Root of a robot finger, on which the first segment bends from 0 to 90 degrees. 240 a year.
- Datum: the middle of the finger's 3 mm hinge pin; "up" is the back of the hand.
- Palm: a bed 9 mm below and a step 23 mm behind. M3 threads in the bed, 19 behind and 5.5 either side; screws come from above.
- Finger: a fork with an 11.2 mm slot and the pin fixed in it. When straight, its heel should stop 8 mm behind the pin.
- Opening spring: 7.2 mm bore and 6.8 mm long round the pin, set to one side of the slot. Its fixed leg runs 6.4 mm back along the coil's top and pushes up.
- Closing cord: 1 mm, leaves its drum 6.3 mm above the datum and must enter the finger 5.5 mm below it. Pull 110 N peak.
- The next finger is 23 mm away.

The cord has to cross from above the pin to below it inside the knuckle. A 2.1 mm hole does that, falling 14 mm over the block's 15 mm length. It enters the rear face at a slant, so a 3 mm spot is cut first to keep the long drill true. At the front the cord slides and turns by 43 degrees under up to 110 N; over a sharp mouth, a 47 degree edge, it would fray. So the edges that it bears on, at the front face and where the hole leaves the spot, are rounded to 0.5 mm, and both mouths are polished. The rounding lifts the front lip by 0.5 / tan 23.5° - 0.5 = 0.65 mm, so the hole comes out 0.6 mm lower than a sharp one would, and the cord keeps its height within 0.1 mm. This leaves a wall of 0.5 mm under the front mouth, where the cord doesn't press.

The piece is milled from 6061-T6. Its block is 18 mm wide, which leaves 5 mm to the next finger, and two 3.4 mm holes pass M3 screws down to the palm. The block's front face, 8 mm behind the pin, is the finger's stop.

Ahead of it a 4 mm leaf takes one side of the slot and leaves the other for the spring. A 6.6 mm boss, 11 mm wide, carries the spring and gives the pin its full bearing length: 110 / (3 x 11) = 3.3 MPa. The hole is reamed to 3.05 mm so that the pin turns. A rib above holds the spring's fixed leg.

The part in CadQuery (millimetres):

```python
"""Knuckle."""

import cadquery as cq

CLEAR = {2: 2.4, 2.5: 2.9, 3: 3.4, 4: 4.5, 5: 5.5, 6: 6.6}


def pm(*sizes):
    """Each size with both signs."""
    return [s * v for v in sizes for s in (-1, 1)]


PALM_LEDGE = -1
FINGER_Y = 6
DRUM_Z = 13.3
TONGUE_H = 11
TONGUE_R = 5
PIN = 3
SHOULDER_GAP = 8
FORK_BACK = 6.2
KNUCKLE_L = 23
KNUCKLE_H = 18
KNUCKLE_YS = (-9, 10)
KNUCKLE_SCREWS = [(4 - KNUCKLE_L, z) for z in pm(5.5)]  # under the hand cover
CORD_Y = -5.5
CORD_HOLE = 2.1
CORD_ROUND = 0.5  # on the edges that the cord bears on; both mouths are then polished
CORD_WAY = [(-KNUCKLE_L, PALM_LEDGE + DRUM_Z - FINGER_Y + 0.9, 0), (-SHOULDER_GAP, CORD_Y - 1.3, 0)]  # the hole's axis; it begins 0.9 above the drum's plane, as the cord runs in over the lower lip, and ends low, as the cord runs out under the rounded upper lip
SPOT_D, SPOT_DEPTH = 3, 1.3  # an end mill opens this spot in the slanting face and a stub drill points it; there the long drill starts true
PIN_RUN = PIN + 0.05
SPRING_WIRE, SPRING_R, SPRING_BOSS, SPRING_ZS = 0.8, 4, 6.6, (-1, 5)
LEAF_Z, RIB_X = SPRING_ZS[0] - SPRING_WIRE / 2 - 0.1, -4.6


def finger_tongue(x, low):
    """The next segment hinges on a leaf, whose boss and rib carry its spring. A segment lies along x with its back toward +y."""
    rib = [(x + RIB_X, FORK_BACK - 0.1), (x - SHOULDER_GAP, FORK_BACK - 0.1)]
    base = cq.Workplane("XY", origin=(0, 0, -TONGUE_H / 2))
    leaf_h = LEAF_Z + TONGUE_H / 2
    web = (
        base.polyline([(x - SHOULDER_GAP, low), (x, low), (x, TONGUE_R - 0.1), *rib])
        .close()
        .extrude(leaf_h)
    )
    rib_bar = (
        base.moveTo(*rib[0])
        .lineTo(*rib[1])
        .lineTo(rib[1][0], SPRING_R + SPRING_WIRE / 2)
        .lineTo(rib[0][0], SPRING_R + SPRING_WIRE / 2)
        .close()
        .extrude(TONGUE_H)
    )
    return (
        base.center(x, 0).circle(TONGUE_R).extrude(leaf_h)
        .union(web)
        .union(rib_bar)
        .union(base.center(x, 0).circle(SPRING_BOSS / 2).extrude(TONGUE_H))
        .cut(base.center(x, 0).circle(PIN_RUN / 2).extrude(TONGUE_H))
    )


start, end = (cq.Vector(*p) for p in CORD_WAY)
way = start - end
along = way.normalized()

knuckle = (
    cq.Workplane("XY", origin=(-KNUCKLE_L, KNUCKLE_YS[0], 0))
    .box(KNUCKLE_L - SHOULDER_GAP, KNUCKLE_YS[1] - KNUCKLE_YS[0], KNUCKLE_H, centered=(False, False, True))
    .union(finger_tongue(0, 0.1 - TONGUE_R))
)

screws = (
    cq.Workplane("XZ", origin=(0, KNUCKLE_YS[1], 0))
    .pushPoints(KNUCKLE_SCREWS)
    .circle(CLEAR[3] / 2)
    .extrude(KNUCKLE_YS[1] - KNUCKLE_YS[0])
)
cord = (
    cq.Workplane(cq.Plane(origin=start + way * 0.1, normal=way))
    .circle(CORD_HOLE / 2)
    .extrude(-1.2 * way.Length)
)
spot_floor = start - along * SPOT_DEPTH
spot = (
    cq.Workplane(cq.Plane(origin=spot_floor, normal=way))
    .circle(SPOT_D / 2)
    .extrude(2 * SPOT_DEPTH)
)
point_h = 0.3 * SPOT_D
point = cq.Solid.makeCone(0, SPOT_D / 2, point_h, pnt=spot_floor - along * point_h, dir=along)
knuckle = knuckle.cut(screws).cut(cord).cut(spot).cut(cq.Workplane(obj=point))

# centres of the edge between spot and hole, and of the front mouth
inner_lip = spot_floor - along * (point_h * (1 - CORD_HOLE / SPOT_D))
lips = cq.selectors.NearestToPointSelector(inner_lip.toTuple()) + cq.selectors.NearestToPointSelector(end.toTuple())
knuckle = knuckle.edges(lips).fillet(CORD_ROUND)

result = knuckle
```
